A circuit board with lights forms the face of a robot's head. Two identical supports, one above the other, carry it, and board and supports must come out together through the open back of the head.

Distances are from the centre of the head, which is a hollow ball of 119 mm inside radius. The board's rear face is 60 mm ahead of the centre. It has 3.2 mm holes for M3 screws, 68 mm to each side and 41 mm above and below. The head's frame offers M3 threads that face backward, 14 mm behind the centre, 96 mm to each side and at the same two heights. The frame is printed, so expect its threads to be off by up to half a millimetre.

The board weighs about 50 g, and now and then somebody pulls its plug. 300 supports a year.

Each support has to bridge 192 mm between two threads behind the centre and reach 74 mm forward to the board. The load is tiny, so a PETG print is enough, and it makes bar and posts in one piece.

The bar is 12 mm high and 7 mm thick, with round ends, and lies against the rear of the frame. The screws into the frame can therefore be reached from the open back. Its ends stay more than 6 mm inside the ball. Two posts of 9 mm diameter stand on it, 68 mm to each side, and end at the board's rear face. Printed with the bar flat on the bed, the posts grow straight up and need no supports.

Threads cut in plastic would wear when the board is changed, so the post ends have 4 mm holes, 7 mm deep, for M3 heat-set inserts. The holes to the frame are 4.5 mm for M3 screws. That gives 0.75 mm of play each way, more than the frame's scatter. Large washers cover them.

The part in build123d (millimetres):

```python
"""Eye board bar. Two of them hold the eye board, and come out with it through the back of the head.

The head faces -y. The bar is drawn level with the head's centre; in the head, one sits 41 mm above it and one 41 mm below.
"""

from build123d import *

BAND_W = 28
CLEAR = {3: 3.4, 4: 4.5, 5: 5.5, 6: 6.6, 8: 9}  # clearance holes by screw size
EYES_Y = -60
EYES_POST_X = 68
EYES_BAR_X = 96
EYES_BAR_W = 12
EYES_BAR_T = 7
SIDES = (-1, 1)
BEHIND = (0, 1, 0)


def rod(start, way, d, length):
    """A round bar or hole from a point along a direction."""
    return Solid.make_cylinder(d / 2, length, Plane(start, z_dir=way))


with BuildPart() as bar:
    with BuildSketch(Plane.XZ.offset(-BAND_W / 2)):
        SlotCenterToCenter(2 * EYES_BAR_X, EYES_BAR_W)
        with GridLocations(2 * EYES_BAR_X, 0, 2, 1):
            Circle(CLEAR[4] / 2, mode=Mode.SUBTRACT)
    extrude(amount=-EYES_BAR_T)
    add([rod((side * EYES_POST_X, EYES_Y, 0), BEHIND, 9, BAND_W / 2 - EYES_Y) for side in SIDES])
    add([rod((side * EYES_POST_X, EYES_Y, 0), BEHIND, 4, 7) for side in SIDES], mode=Mode.SUBTRACT)  # M3 inserts

result = bar.part
```
